A robot's battery pulls out like a drawer, and this part is the drawer's front: it closes the opening and holds the pack.

- Datum: centre of the pack's rear face, which touches the door's inner side.
- Pack: 14.5 kg, M6 threads at (±60, ±28).
- Frame: its face lies 2 mm in front of the pack's rear face. Opening 154 x 92; M5 nuts at (±89, −19) and (±89, 39). Steel spacer washers 10 x 2, glued to the door round these screws' holes, keep the 2 mm.
- Foam seal: 5 mm wide round the opening, squeezed from 3 to 2 mm.
- Bought bow handle outside, two M5 threads 96 apart on the centre line.
- Swinging wheel drives come within 104 of the middle.
- The rear bumper's lower edge is 53 above the middle, and the door draws out under it.
- Load: a 3 g jolt drives the pack rearward with 430 N.
- Outdoors, rain and thrown grit; 100 a year.

A flat plate is enough, since everything it meets is flat. I laser-cut it from 5052, countersink it, tumble the edges and powder coat it.

The handle's screws come from inside, and their heads must lie flush because the pack touches that face. An M5 countersink is 3.1 mm deep, so the plate is 4 mm thick. The jolt presses the pack's face on the door. Spread evenly over the pack's 152 mm width, each half of it acts 38 mm from the middle, and the frame's screws hold at 89: 215 × 51 = 11 N m on a section 102 high, or 40 MPa. 5052-H32 yields at about 190.

The plate is 192 wide where the frame screws sit. Below them it steps in to 166, just outside the seal, and the corners are rounded to 4 mm. The frame's screws pass through 5.5 mm holes and the pack's through 6.6, so the door and battery come away as one piece. The pack's and the handle's screws go through inside the seal, and nothing in the plate keeps rain out of their six holes, so I have the pack's screw heads and the handle's feet bedded in neutral-cure silicone as they are fitted. Whoever changes the pack cleans off the old silicone and beds the heads afresh.

The model, in CadQuery:

```python
"""Battery door."""

import cadquery as cq

CLEAR = {3: 3.4, 4: 4.5, 5: 5.5, 6: 6.6, 8: 9}


def four(x, y):
    return [(sx * x, sy * y) for sx in (1, -1) for sy in (1, -1)]


def both_sides(half):
    """A whole outline from its +x half."""
    return [*half, *[(-x, y) for x, y in reversed(half)]]


DOOR_HALF = [(83, -51), (83, -41), (96, -28), (96, 51)]
DOOR_T = 4
DOOR_SCREWS, BATTERY_SCREWS = [(x, y) for x in (-89, 89) for y in (-19, 39)], four(60, 28)
HANDLE_SCREWS = [(-48, 0), (48, 0)]

door = (
    cq.Workplane("XY")
    .polyline(both_sides(DOOR_HALF))
    .close()
    .extrude(DOOR_T)
    .edges("|Z")
    .fillet(4)
)
door = door.faces(">Z").workplane(origin=(0, 0, 0)).pushPoints(DOOR_SCREWS).hole(CLEAR[5])
# The pack's and the handle's holes lie inside the seal: bed the pack's screw heads and the handle's feet in silicone
door = door.faces(">Z").workplane(origin=(0, 0, 0)).pushPoints(BATTERY_SCREWS).hole(CLEAR[6])
door = (
    door.faces("<Z")
    .workplane(origin=(0, 0, 0))
    .pushPoints(HANDLE_SCREWS)
    .cskHole(CLEAR[5], 2 * 1.12 * 5, 90)  # ISO 10642
)

result = door
```
